The roller deck of a pallet shuttle stands on threaded studs, and on each side a bearer passes its load from two cross tubes to those studs. From the bearer's middle, the tubes' centrelines are 375 mm to each side; they are 69.85 mm square, and their tops are level. The M24 studs stand upright at 230 mm to each side, with nuts and 44 mm washers above and below. When a pallet rolls over the deck's end, one tube presses down with 9.6 kN while the other lifts with 2.8 kN, and this can happen at either end. The deck works in a dusty hall, and the shop makes 80 bearers a year.

The load hangs 145 mm outside the stud, so this is a bending part: 9600 N × 145 mm = 1.39 kN·m. I fold a channel from 6.35 mm S235, 106 mm wide and 55 mm high, with its open side down. At the stud, after the 26 mm hole, about 8800 mm³ remain, which gives 158 MPa. A flat strap of the same sheet and width would see over 2000.

The channel fits between the tubes, 680 mm long. Only its back runs on, as a tongue 75 mm wide that laps 58 mm over each tube. A tube that lifts therefore bears against the tongue. One that presses down hangs on the welds along the tongue and at the channel's end.

The channel's inside is 93 mm wide, enough for the lower washer and nut. The bearer is powder coated with the deck frame.

The model, in build123d:

```python
"""Bearer. A channel between the cross tubes, whose back laps over them; the studs hold it."""

from build123d import *

T2 = 1.9
T3 = 3.04
T5 = 4.76
T6 = 6.35
T10 = 9.53
BEND_R = {T2: T2, T3: T3, T5: T5, T6: 9, T10: 15}  # inside
CLEAR = {3: 3.4, 4: 4.5, 5: 5.5, 6: 6.6, 8: 9, 10: 11, 12: 13.5, 14: 15.5, 24: 26}  # ISO 273 holes
TUBE_X = 375
TUBE_W = 69.85
BEARER_W = 106
BEARER_H = 55
STUD_X = 230
Z = Vector(0, 0, 1)
BOTH = (-1, 1)


def outline(*points):
    """A face through corners (u, v), or (u, v, radius) where a corner is rounded."""
    with BuildSketch(mode=Mode.PRIVATE) as sketch:
        with BuildLine():
            Polyline(*[p[:2] for p in points], close=True)
        make_face()
        for u, v, radius in [p for p in points if len(p) == 3]:
            fillet(sketch.vertices().sort_by_distance((u, v, 0))[0], radius)
    face = sketch.sketch.face()
    return face if face.normal_at().Z > 0 else -face


def folded(t, *points, r=None):
    """The section of a sheet with square bends. The metal lies left of the points."""
    r = r or BEND_R[t]
    ways = [(Vector(b) - Vector(a)).normalized() for a, b in zip(points, points[1:])]
    lefts = [Z.cross(way) * t for way in ways]
    one, other = [points[0]], [tuple(Vector(points[0]) + lefts[0])[:2]]
    for k, p in enumerate(points[1:-1]):
        outside = ways[k].cross(ways[k + 1]).Z > 0
        one.append((*p, r + t if outside else r))
        other.append((*tuple(Vector(p) + lefts[k] + lefts[k + 1])[:2], r if outside else r + t))
    return outline(*one, points[-1], tuple(Vector(points[-1]) + lefts[-1])[:2], *reversed(other))


def block(xs, ys, zs, mode=Mode.ADD):
    with Locations((sum(xs) / 2, sum(ys) / 2, sum(zs) / 2)):
        Box(abs(xs[1] - xs[0]), abs(ys[1] - ys[0]), abs(zs[1] - zs[0]), mode=mode)


def rounds(axis, places, d, span, mode=Mode.ADD):
    """Cylinders along "x", "y" or "z" over span, at places given by the other two coordinates."""
    middle = sum(span) / 2
    with Locations(*[{"x": (middle, a, b), "y": (a, middle, b), "z": (a, b, middle)}[axis] for a, b in places]):
        Cylinder(d / 2, abs(span[1] - span[0]), rotation={"x": (0, 90, 0), "y": (90, 0, 0), "z": (0, 0, 0)}[axis], mode=mode)


def holes(axis, places, d, span):
    rounds(axis, places, d, span, Mode.SUBTRACT)


half, end, flat = BEARER_W / 2, TUBE_X + TUBE_W / 2 - 12, BEARER_W / 2 - T6 - BEND_R[T6]
with BuildPart() as bearer:
    extrude(Plane.YZ * folded(T6, (half, T6 - BEARER_H), (half, T6), (-half, T6), (-half, T6 - BEARER_H)), TUBE_X - TUBE_W / 2, both=True)
    block((-end, end), (-flat, flat), (0, T6))
    holes("z", [(s * STUD_X, 0) for s in BOTH], CLEAR[24], (0, T6))

result = bearer.part
```
